When a robot's arm is stowed, its upper tube lies along the deck, held by the shoulder's brake. A support is wanted under the tube, to catch it if the brake slips or somebody leans on the arm.

- Tube: 45 mm across, running fore and aft, falling 0.8 degrees toward the rear. Its underside is 130 mm above the deck over the support's centre.
- The tube must not rub on the support in normal stowing.
- Deck: 4 mm aluminium plate, which may be drilled and tapped.
- A row of deck screw heads begins 30 mm behind the support's centre.
- Load: the shoulder can press down with 300 N m at 395 mm, so 760 N.
- Outdoors, wet and muddy. It must not scratch the tube's paint.
- 100 a year.

The brake should carry the arm, and the rest work only when something gives. At 128.5 mm tall, the rest leaves about 1.5 mm under the tube at its centre and 1.3 mm at its rear edge, because the tube falls and the top is level. Laser sintering holds this height to about 0.3%, or 0.4 mm, so 0.9 mm remains over the tallest rest for errors in the deck and in the arm's stowing angle. A rest 1 mm taller would leave only 0.3 mm at the rear edge, and would rub if it came out tall. Its top is flat and 60 mm wide before its rounded corners. A cradle would need the arm to come down exactly on line.

PA12 is kind to paint, and laser sintering makes the tall hollow shape without a mould, which 100 a year wouldn't repay. The post is 26 mm deep and tapers from 72 mm wide at the foot. It is hollow and open below, so the loose powder runs out. Its walls are 4 mm fore and aft and about 5 to 6 mm at the sides, under a 6 mm roof. Just below the roof there are 675 mm² of wall, so 760 N gives a mean of 1.1 MPa.

The foot is 72 x 58 x 6 mm with four M4 holes. It ends 29 mm behind centre, clear of the screw heads.

The part in build123d (millimetres):

```python
"""Arm rest."""

import math
from build123d import *

def grid(us, vs):
    return [(u, v) for u in us for v in vs]


def about(middle, half):
    return middle - half, middle + half


CLEAR = {2: 2.4, 2.5: 2.9, 3: 3.4, 4: 4.5, 5: 5.5, 6: 6.6, 8: 9, 10: 11}  # ISO 273
RIM_Z = 212
GASKET_T = 1
DECK_T = 4
DECK_Z = RIM_Z + GASKET_T + DECK_T
TURRET_Y = -140
REST_AT, REST_SCREWS = (-49, 294), grid((-28, 28), (-22, 22))
SHOULDER_AFT = 39
SHOULDER_Z = 375
UPPER_ARM_FALL = 0.8
TUBE_D = 45
ADD = Mode.ADD
CUT = Mode.SUBTRACT
CENTRE = [(0, 0)]


def rect(us, vs, radius=0):
    """A rectangle between two pairs of limits."""
    with BuildSketch() as sketch:
        with Locations((sum(us) / 2, sum(vs) / 2)):
            Rectangle(abs(us[1] - us[0]), abs(vs[1] - vs[0]))
        if radius:
            fillet(sketch.vertices(), radius)
    return sketch.sketch


def discs(diameter, centres=CENTRE):
    with BuildSketch() as sketch:
        with Locations(*centres):
            Circle(diameter / 2)
    return sketch.sketch


def outline(*corners, edge=fillet):
    """A polygon; a third number at a corner rounds or chamfers it."""
    with BuildSketch() as sketch:
        with BuildLine():
            Polyline(*[corner[:2] for corner in corners], close=True)
        make_face()
        for u, v, size in (corner for corner in corners if len(corner) == 3):
            edge(sketch.vertices().sort_by_distance((u, v, 0))[0], size)
    return sketch.sketch


def pad(axis, sketch, start, end, mode=ADD):
    """Extrudes a sketch from start to end along X (sketch in y, z), Y (x, z) or Z (x, y)."""
    plane = {"X": Plane.YZ.offset(start), "Y": Plane.XZ.offset(-start), "Z": Plane.XY.offset(start)}[axis]
    along = {"X": Axis.X, "Y": Axis.Y, "Z": Axis.Z}[axis]
    extrude(plane * sketch, amount=end - start, dir=along.direction, mode=mode)


def holes(axis, diameter, centres, start, end):
    pad(axis, discs(diameter, centres), start, end, CUT)


def plate(size, radius=0, middle=(0, 0)):
    return rect(about(middle[0], size[0] / 2), about(middle[1], size[1] / 2), radius)


fall = (REST_AT[1] - TURRET_Y - SHOULDER_AFT) * math.tan(math.radians(UPPER_ARM_FALL))
height = round(SHOULDER_Z - fall - TUBE_D / 2 - DECK_Z - 1.5, 1)  # clears the falling tube even if sintered 0.4 too tall
with BuildPart() as part:
    pad("Z", plate((72, 58), 6), 0, 6)
    pad("Y", outline((-36, 6), (36, 6), (30, height, 6), (-30, height, 6)), -13, 13)
    pad("Y", outline((-30, 0), (30, 0), (25, height - 6), (-25, height - 6)), -9, 9, CUT)
    holes("Z", CLEAR[4], REST_SCREWS, 0, 6)

result = part.part
```
